Roots and stones must not wedge between the front and rear wheels of a sewer crawler, so each side needs a guard there, 120 a year in all. It sits on a flat flank with a rail 126 mm long, 12 mm high and 10 mm proud, whose four corners are rounded to 4.5 mm; from the rail's centre on that flank, the rail has M4 threads from above at 0 and ±50 mm, 6 mm out, and the 110 mm tyres turn about points 130 mm to each side and 15 mm lower, starting 11 mm out with 10 mm rounded shoulders and ending 35 mm out. The ground is 70 mm below the centre, and if a stone jams while the crawler is hauled back, the guard can take the whole 1,500 N lengthwise.

The guard is a block 158 mm long, 77 mm high and 16 mm thick, which stays well inside the tyres' outer faces. At 120 a year it is milled from 6061 bar and anodised; a casting would need a pattern and still need machining.

Its back has a slot that fits the rail with 0.1 mm all round. The rail's end takes the lengthwise pull. Between its rounded corners 3 mm of it are flat, which makes at most 1,500 / (3 x 10) = 50 MPa, under a fifth of the yield strength of 6061-T6, so the three screws only hold the guard on. Their heads sink into the top bevel.

The ends are bevelled by 12 mm and pass the tyres' shoulders with about 6 mm to spare. Bevels of 14 mm at the top and 7 mm at the bottom leave no square ledge for debris. A second pocket below the slot saves weight and leaves a 5.7 mm wall.

The model, in FreeCAD:

```python
"""Side guard. Fills the space between the wheels, so that roots and stones can't wedge there."""

import FreeCAD as App
import Part
from FreeCAD import Vector

CLEARANCE = {1.6: 1.8, 2: 2.4, 2.5: 2.9, 3: 3.4, 4: 4.5, 5: 5.5, 6: 6.6}
COUNTERBORE = {3: 6, 4: 8, 5: 9.5}
HALF_WIDTH = 39
RAIL_LENGTH, RAIL_Y, RAIL_Z, RAIL_H = 126, 49, 70, 12  # carries the side guard
GUARD_LENGTH, GUARD_Y, GUARD_BOTTOM, GUARD_TOP, GUARD_CHAMFER, GUARD_END, GUARD_HEEL = 158, 55, 24, 101, 14, 12, 7
GUARD_SCREW_PITCH, GUARD_SCREW_Y, GUARD_SCREW_Z = 50, 45, 84

GUARD_SCREWS = [Vector(k * GUARD_SCREW_PITCH, GUARD_SCREW_Y - HALF_WIDTH, GUARD_SCREW_Z - RAIL_Z) for k in (-1, 0, 1)]


def prism(points, direction):
    return Part.Face(Part.makePolygon(points + points[:1])).extrude(direction)


def counterbored(shape, places, m, grip, above):
    for place in places:
        shape = shape.cut(Part.makeCylinder(COUNTERBORE[m] / 2, above, place))
        shape = shape.cut(Part.makeCylinder(CLEARANCE[m] / 2, grip, place - Vector(0, 0, grip)))
    return shape


def rounded(x0, x1, z0, z1, radius, depth, grow=0):
    box = Part.makeBox(x1 - x0 + 2 * grow, depth, z1 - z0 + 2 * grow, Vector(x0 - grow, 0, z0 - grow))
    return box.makeFillet(radius + grow, [e for e in box.Edges if e.BoundBox.YLength > depth / 2])


def rail(depth, grow=0):
    return rounded(-RAIL_LENGTH / 2, RAIL_LENGTH / 2, -RAIL_H / 2, RAIL_H / 2, 4.5, depth, grow)


def guard_hollows(depth):
    """The seat for the rail, and a pocket below it that saves weight."""
    return rail(depth, 0.1), rounded(-RAIL_LENGTH / 2, RAIL_LENGTH / 2, GUARD_BOTTOM - RAIL_Z + GUARD_HEEL, -RAIL_H / 2 - 4, 6.5, depth)


thick, top, bottom = GUARD_Y - HALF_WIDTH, GUARD_TOP - RAIL_Z, GUARD_BOTTOM - RAIL_Z
half = GUARD_LENGTH / 2

guard = prism([
    Vector(-half, 0, bottom),
    Vector(-half, thick - GUARD_HEEL, bottom),
    Vector(-half, thick, bottom + GUARD_HEEL),
    Vector(-half, thick, top - GUARD_CHAMFER),
    Vector(-half, thick - GUARD_CHAMFER, top),
    Vector(-half, 0, top),
], Vector(GUARD_LENGTH, 0, 0))

height = top - bottom
guard = guard.common(prism([
    Vector(-half, 0, -height),
    Vector(half, 0, -height),
    Vector(half, thick - GUARD_END, -height),
    Vector(half - GUARD_END, thick, -height),
    Vector(-half + GUARD_END, thick, -height),
    Vector(-half, thick - GUARD_END, -height),
], Vector(0, 0, 2 * height)))

for hollow in guard_hollows(RAIL_Y - HALF_WIDTH + 0.3):
    guard = guard.cut(hollow)
guard = counterbored(guard, GUARD_SCREWS, 4, GUARD_SCREW_Z - RAIL_Z, GUARD_TOP - GUARD_SCREW_Z)

result = guard.removeSplitter()
Part.show(result)
```
